Each slot of a motor's stator holds sides of two neighbouring coils, which can belong to different phases of a 480 V supply, and after winding it needs one piece that keeps them apart and shuts the slot's mouth before resin is poured. Measured from the motor's axis, the lined slot has a 2.2 mm mouth with ledges at 27.1 mm and a floor at 38.7 mm; the coils leave a 2.2 mm lane along the middle, and beside it they begin at 27.65 mm where they are 2.3 mm from the slot's centre plane. The lining is 81 mm long, the copper reaches 155 °C, and the yearly need is 240,000.

One T-shaped section does both jobs: the head shuts the mouth and the blade parts the phases. It is drawn in PPSU, which stands the heat, cut to 81 mm like the lining, and pushed in from one end.

The head is 4.6 mm wide and 0.5 mm thick. It overlaps each ledge by 1.2 mm, so it can't fall through the mouth towards the rotor, and it fits under the coils with 0.05 mm to spare.

The blade is also 0.5 mm thick. In a 2.2 mm lane that leaves about 0.85 mm on each side for resin. It reaches to 38.6 mm, 0.1 mm short of the floor, a gap too narrow for a wire to pass. Fillets of 0.3 mm join blade and head.

The model, in OpenSCAD:

```openscad
// Slot wedge.

$fn = 96;

SHEET = 0.5;
SHEETS = 150;
STACK_L = SHEET * SHEETS;
SLOT_TOP = 26.6;
LINER_T = 0.5;
LINER_OVER = 3;
LINER_L = STACK_L + 2 * LINER_OVER;
// shuts the slot and parts its two phases
WEDGE_T = 0.5;
WEDGE_W = 4.6;
WEDGE_END = 38.6;
WEDGE_R = 0.3;

// Pushed into the needle's lane after winding: its head lies on the liner's lips, its blade between the two phases.
module slot_wedge() {
    head = SLOT_TOP + LINER_T;
    linear_extrude(LINER_L)
        offset(r = -WEDGE_R) offset(delta = WEDGE_R)
            union() {
                translate([head, -WEDGE_W / 2])
                    square([WEDGE_T, WEDGE_W]);
                translate([head, -WEDGE_T / 2])
                    square([WEDGE_END - head, WEDGE_T]);
            }
}

slot_wedge();
```
